This upright shaft carries a slip clutch and turns a cat toy's wand at up to 70 rpm. Heights in mm from the lower bearing's top face:

- Lower bearing: bore 2.62, 4.1 deep. A 0.5 thrust washer, bore 2.7, lies on it.
- Neighbouring gear wheel, from 2.2 to 4.7: its teeth pass 2.1 from the shaft's axis.
- Clutch disc at 5.4: bore 6.2, with a pocket below, 9.2 round and 7.0 over flats, 1.3 deep.
- Loose gear, bore 6.12, from 8.1 to 16.8.
- Coil spring, 7.6 N, from the gear up to a plain washer, bore 6.4, and above that a DIN 6799 clip, size 5, 0.7 thick, at 19.3.
- Upper bearing: bore 6.12, 20.3 to 23.7.
- Crown hole: 6.2 across, up to 25.9.
- Wand's socket from 26.4: bore 4.55, 8.2 deep, with flats 3.45 apart from 2.8 above its foot. Below them its mouth is round and opens to 5.15 at the foot. Its latch catches under a bump 5 above its foot, either way round.

Loads: 60 mN m; at the top end 30 N sideways and 50 N down. 50,000 a year.

Many diameters, flats and two bumps would be costly to turn, so I mould the shaft in acetal, which also runs well in plastic bearings. It lies in the mould's parting with its flats toward the halves. The bumps sit on the parting line, so nothing is undercut.

From below it has a 2.5 mm journal, a 3.5 mm waist on the thrust washer, a 9 mm collar with flats for the disc, and a 6 mm seat with the clip's groove. Flutes in the seat thin the section and hold grease.

The peg is 4.5 mm across, 3.4 mm over its flats and 7.6 mm long. If the flats ran down to its root, a 30 N knock across them would give 30 × 7.6 / 7.0 = 33 MPa there; acetal yields near 65. But a corner moulded with a radius of only 0.1 mm raises that some 2.3 times, to 76 MPa, which is 11 too much. A radius at the flats' feet alone would leave their ends sharp, as the ledge round the peg is only 0.25 mm wide. So the peg stays round for its first 1.5 mm, with a 0.2 mm radius at its root, and each flat starts above that with a 0.3 mm radius at its foot. The knock now gives 30 × 7.6 / 8.9 = 26 MPa at the root, which its radius raises to about 2 × 26 = 52 MPa, and 30 × 6.1 / 7.0 = 26 MPa at the flats' feet, or about 1.8 × 26 = 47 MPa. The socket has room: its flats start only 2.8 mm up, and its mouth opens to 5.15 mm, where the root's radius is 4.9 mm across. The 50 N push rests on a ring of 3.9 mm², at 13 MPa.

The two bumps are 0.35 mm high and ramped both ways, so the wand snaps on and pulls off.

CAD program (FreeCAD, mm):

```python
"""Output shaft, upright; the lower bearing's top face is at z = 66.1 (THRUST_Z)."""

import math
import FreeCAD as App
import Part
from FreeCAD import Vector


def tan(degrees):
    return math.tan(math.radians(degrees))


THIN_WALL = 1.6  # inner housings
CROWN_Z = 92
MOTOR_Z = 62  # the motor's front, under the gearbox's floor
FLOOR_Z = MOTOR_Z + THIN_WALL
WHEEL_T = 2.5
FIRST_Z = FLOOR_Z + 1.5
SECOND_Z = FIRST_Z + WHEEL_T + 0.7
END_PLAY = 0.3
JOURNAL_D, WAIST_D, SEAT_D, NECK_D = 2.5, 3.5, 6, 5
FLUTE_W, FLUTE_WEB = 1.4, 2.4  # core the shaft out, and hold grease
COLLAR_D, COLLAR_FLATS, COLLAR_T = 9, 6.8, 1.3
THRUST_Z, THRUST_T = FLOOR_Z + 2.5, 0.5
DISC_Z = SECOND_Z + WHEEL_T + 0.7
DISC_T = 2.6
OUTPUT_Z, OUTPUT_T = DISC_Z + DISC_T + 0.1, 3
CLUTCH_SPRING = dict(wire=0.8, outer=10.5, active_coils=3, free_length=11.6, fitted_length=6.6)  # 7.6 N: greased, it slips near 50 mN m
WASHER_Z, WASHER_T = OUTPUT_Z + OUTPUT_T + CLUTCH_SPRING["fitted_length"], 1.6
GROOVE_D, CLIP_T = 5, 0.7  # DIN 6799
CLIP_Z = WASHER_Z + WASHER_T
PEG_D, PEG_Z, PEG_L = 4.5, CROWN_Z + 0.5, 7.6
PEG_FLATS = 3.4
PEG_ROUND = 1.5  # the peg stays round so far up, in the round mouth of the wand's socket
PEG_ROOT_R, PEG_FLAT_R = 0.2, 0.3  # at its root and at the foot of each flat: sharp corners there would yield in a knock
PIP_Z, PIP_H, PIP_W, PIP_RAMPS = 5, 0.35, 1, (55, 30)  # one on each side, for the sleeve's latch: some 6 N on and 15 N off
TURRET_Z = CLIP_Z + CLIP_T + END_PLAY
BEARING_L = 3.4


def slab(xs, ys, low, high):
    """A rib or pocket along z that spans xs and ys."""
    (x0, x1), (y0, y1) = xs, ys
    return Part.makeBox(x1 - x0, y1 - y0, high - low, Vector(x0, y0, low))


def about(middle, width):
    return middle - width / 2, middle + width / 2


def turned(*points):
    """A solid of revolution about z from its half section."""
    outline = Part.makePolygon([Vector(x, 0, z) for x, z in points + points[:1]])
    return Part.Face(outline).revolve(Vector(0, 0, 0), Vector(0, 0, 1), 360)


def peg_pips():
    """On the round sides of the peg, ramped both ways; they keep the wand on."""
    r, low = PEG_D / 2, PEG_Z + PIP_Z
    crest = low + PIP_H / tan(PIP_RAMPS[0])
    high = crest + 0.1 + PIP_H / tan(PIP_RAMPS[1])
    pips = turned((0, low), (r, low), (r + PIP_H, crest), (r + PIP_H, crest + 0.1), (r, high), (0, high))
    return pips.common(slab(about(0, PIP_W), about(0, 2 * PEG_D), low - 1, high + 1))


journal, waist, collar, seat, groove, neck = (d / 2 for d in (JOURNAL_D, WAIST_D, COLLAR_D, SEAT_D, GROOVE_D, NECK_D))
foot, thrust, shoulder, top = MOTOR_Z + 0.2, THRUST_Z + THRUST_T, TURRET_Z + BEARING_L + 0.2, PEG_Z + PEG_L
shaft = turned((0, foot), (journal - 0.4, foot), (journal, foot + 0.4), (journal, thrust), (waist, thrust), (waist, DISC_Z),
               (collar, DISC_Z), (collar, DISC_Z + COLLAR_T), (seat, DISC_Z + COLLAR_T), (seat, CLIP_Z - 0.15), (groove, CLIP_Z - 0.15),
               (groove, CLIP_Z + CLIP_T), (seat, CLIP_Z + CLIP_T), (seat, shoulder), (neck, shoulder + 0.7),
               (neck, PEG_Z), (PEG_D / 2, PEG_Z), (PEG_D / 2, top - 0.8), (PEG_D / 2 - 0.5, top), (0, top))
root = [e for e in shaft.Edges if isinstance(e.Curve, Part.Circle)
        and abs(e.Curve.Center.z - PEG_Z) < 1e-4 and abs(e.Curve.Radius - PEG_D / 2) < 1e-4]
shaft = shaft.makeFillet(PEG_ROOT_R, root)  # the peg's root
shaft = shaft.fuse(peg_pips()).removeSplitter()

# flats for the clutch disc, and flutes
cuts = [slab((COLLAR_FLATS / 2, COLLAR_D), about(0, COLLAR_D), DISC_Z - 1, DISC_Z + COLLAR_T + 1)]
for low, high in ((DISC_Z + COLLAR_T + 0.5, CLIP_Z - 0.9), (TURRET_Z + 0.5, shoulder - 0.5)):
    cuts.append(slab((FLUTE_WEB / 2, SEAT_D), about(0, FLUTE_W), low, high))

# and flats for the wand, each with a radius at its foot
flat = slab((PEG_FLATS / 2, PEG_D), about(0, 2 * PEG_D), PEG_Z + PEG_ROUND, top + 1)
flat_foot = Vector(PEG_FLATS / 2, 0, PEG_Z + PEG_ROUND)
cuts.append(flat.makeFillet(PEG_FLAT_R, [e for e in flat.Edges if (e.CenterOfMass - flat_foot).Length < 1e-4]))

for tool in cuts:
    shaft = shaft.cut(tool)
    shaft = shaft.cut(tool.rotated(Vector(0, 0, 0), Vector(0, 0, 1), 180))

result = shaft.removeSplitter()
Part.show(result)
```
